- Where it works: on a sprung plastic jaw that clamps a mirror monitor to the lower edge of an older mirror.
- Datum: the inner edge of the hook's top; X runs from there toward the monitor, Y up from the jaw's flat face; mm.
- Jaw: 16 wide; flat from X 2 to X 17.7. Between X 2 and X 0 a hook rises to Y 4.5 on a sloping face.
- Old mirror: 8 to 10 deep at the edge; it rests against the monitor at X 15 and falls away behind.
- The mirror has to pass over the hook when it is put in, so the lining may add no more than 1 above it.
- Force: 12 to 23 N, steady.
- No slipping or marking; -20 to 80 C in sunlight.
- 60,000 a year.

Both the flat and the hook touch the mirror, so one piece of rubber lines them and no joint can lift between them. EPDM keeps its grip in heat and sunlight.

The section is an L, 1.8 mm thick on the flat and following the hook's slope. It is 14 mm wide and ends at X 17.2, short of the flat's end. Its crest stands 0.8 mm above the hook, so the mirror meets rubber and not plastic, and 3.5 mm above the gripping face. Between that slope and the monitor 11 mm remain at the bottom, enough for a 10 mm edge.

Three grooves, 0.4 mm deep, cross the flat to resist slipping. The crest and the inner corner have 0.5 mm radii. Nothing is undercut, so the pad is pressed and cured in a plain two-part mould and then stuck on.

The model, in OpenSCAD:

```openscad
/*
Hook pad. Lines the sliding jaw and its hook.

Y here is the brief's X, toward the monitor, and Z is the brief's Y, up; X runs across the jaw, from its middle.
*/

$fn = 96;

BACK = -27.5;
PAD_W = 14;
PAD_T = 1.8;
PAD_GROOVES = [6, 10, 14];
SLIDE_LIFT = 0.2;
SLIDER_TIP = -46.5;
// the sliding jaw's tip, under its rubber
HOOK_H = 4.5;
HOOK_RUN = 2;
HOOK_LAND = 1.5;
HOOK_CREST = 0.8;
SLIDER_FACE = BACK + SLIDE_LIFT;

crest = HOOK_H + HOOK_CREST;
length = SLIDER_FACE - SLIDER_TIP - HOOK_LAND - 0.5;
fillet_r = 0.5;

function unit(v) = v / norm(v);

// Arc of radius r that rounds the corner p on the way from a to b
function fillet(a, p, b, r) =
    let (
        u = unit(a - p),
        v = unit(b - p),
        half = acos(u * v) / 2,
        centre = p + unit(u + v) * r / sin(half),
        from = p + u * r / tan(half) - centre,
        start = atan2(from[1], from[0]),
        sweep = -sign(cross(u, v)) * (180 - 2 * half),
        steps = ceil($fn * abs(sweep) / 360)
    )
    [for (i = [0 : steps])
        let (t = start + sweep * i / steps)
        centre + r * [cos(t), sin(t)]];

module grooves() {
    for (y = PAD_GROOVES)
        translate([y, PAD_T + 0.9])
            circle(r = 1.3);
}

module profile() {
    top_end = [length, PAD_T];
    root = [HOOK_RUN + PAD_T, PAD_T];
    crest_front = [PAD_T, crest];
    crest_back = [0, crest];
    tip = [0, HOOK_H];

    polygon(concat(
        [[HOOK_RUN, 0], [length, 0], top_end],
        fillet(top_end, root, crest_front, fillet_r),
        fillet(root, crest_front, crest_back, fillet_r),
        fillet(crest_front, crest_back, tip, fillet_r),
        [tip]
    ));
}

module pad() {
    rotate([90, 0, 90])
        linear_extrude(height = PAD_W, center = true)
            difference() {
                profile();
                grooves();
            }
}

pad();
```
